A single pin is to join the two halves of a folding toy car, and it also threads the gearbox and a lever. All bores will be made to suit your pin.

Along x, from the car's middle, it passes the front half's right cheek (−38 to −30), the rear half's right eye (−29.2 to −23), the gearbox (−4 to 4), the lever (12.6 to 22.8), the left eye (23 to 29.2) and the left cheek. Both cheeks are hollow between walls 1.6 mm thick. Of the left cheek, only the wall from 30 to 31.6 bears. It goes in from the right once both halves stand together, when nobody can see the bores, and may not stand out of the left side at x 38.

The rear half swings 66° on it. A leaning child puts 123 N on each eye. It must never work loose in a child's hands. 60,000 a year.

The eye's 123 N acts 4.7 mm from the middle of the cheek's bearing wall. That is at most 580 N mm, or about 220 MPa in a 3 mm pin, which cold-drawn bolt steel carries with room to spare.

A head, 5.4 mm across and 1.1 mm high, stops the pin against the right cheek. A knurl just under it bites into that cheek, so the pin stays put while the rear half turns on its smooth length. A plain 3 mm shank would be only 0.04 mm wider than the cheek's 2.96 mm bore, and could work loose. The knurl is 3.1 mm across its ridges, 0.14 mm wider than the bore. It runs 7 mm from the head, so it reaches both walls of the cheek and ends 1.6 mm short of the eye that turns beside it. No clip is needed on the far side, where none could be reached.

It is 75 mm long under the head. The last 2.5 mm taper to about 1.1 mm, a long point that finds its way through bores slightly out of line. The full diameter ends near x 34.7, past the last bearing wall, and the tip stays inside the left cheek.

The header upsets the head from wire; point and knurl are formed after it. Nickel plating keeps it bright.

The part in FreeCAD (millimetres):

```python
"""Hinge pin. Origin under its head, which seats at x = -37.8 in the car; the shank runs along -z, which is the car's +x."""

import math
import FreeCAD as App
import Part
from FreeCAD import Vector

SHAFT = 3.0
PIN_HEAD = 5.4
PIN_POINT = 0.8
HINGE_POINT = 2.5
HINGE_PIN = 75
KNURL, KNURL_D, RIDGES = 7, 3.1, 24  # length from the head, diameter across the ridges, and their number


def turned(profile):
    """A profile (radius, z), revolved about Z."""
    points = [Vector(r, 0, z) for r, z in profile]
    face = Part.Face(Part.makePolygon(points + points[:1]))
    return face.revolve(Vector(0, 0, 0), Vector(0, 0, 1), 360)


def pin_profile(length, point=PIN_POINT):
    return [(0, -length), (SHAFT / 2 - 0.3 * point / PIN_POINT, -length), (SHAFT / 2, point - length), (SHAFT / 2, 0), (PIN_HEAD / 2, 0), (PIN_HEAD / 2, 0.7), (PIN_HEAD / 2 - 0.5, 1.1), (0, 1.1)]


def knurl():
    """Straight ridges on the shank, which bite into the right cheek; they start inside the head."""
    radii = (KNURL_D / 2, SHAFT / 2 - 0.1)
    star = [Vector(radii[k % 2] * math.cos(math.pi * k / RIDGES), radii[k % 2] * math.sin(math.pi * k / RIDGES), -KNURL) for k in range(2 * RIDGES)]
    return Part.Face(Part.makePolygon(star + star[:1])).extrude(Vector(0, 0, KNURL + 0.2))


length = HINGE_PIN
point = HINGE_POINT

pin = turned(pin_profile(length, point))
pin = pin.fuse(knurl()).removeSplitter()

result = pin
Part.show(result)
```
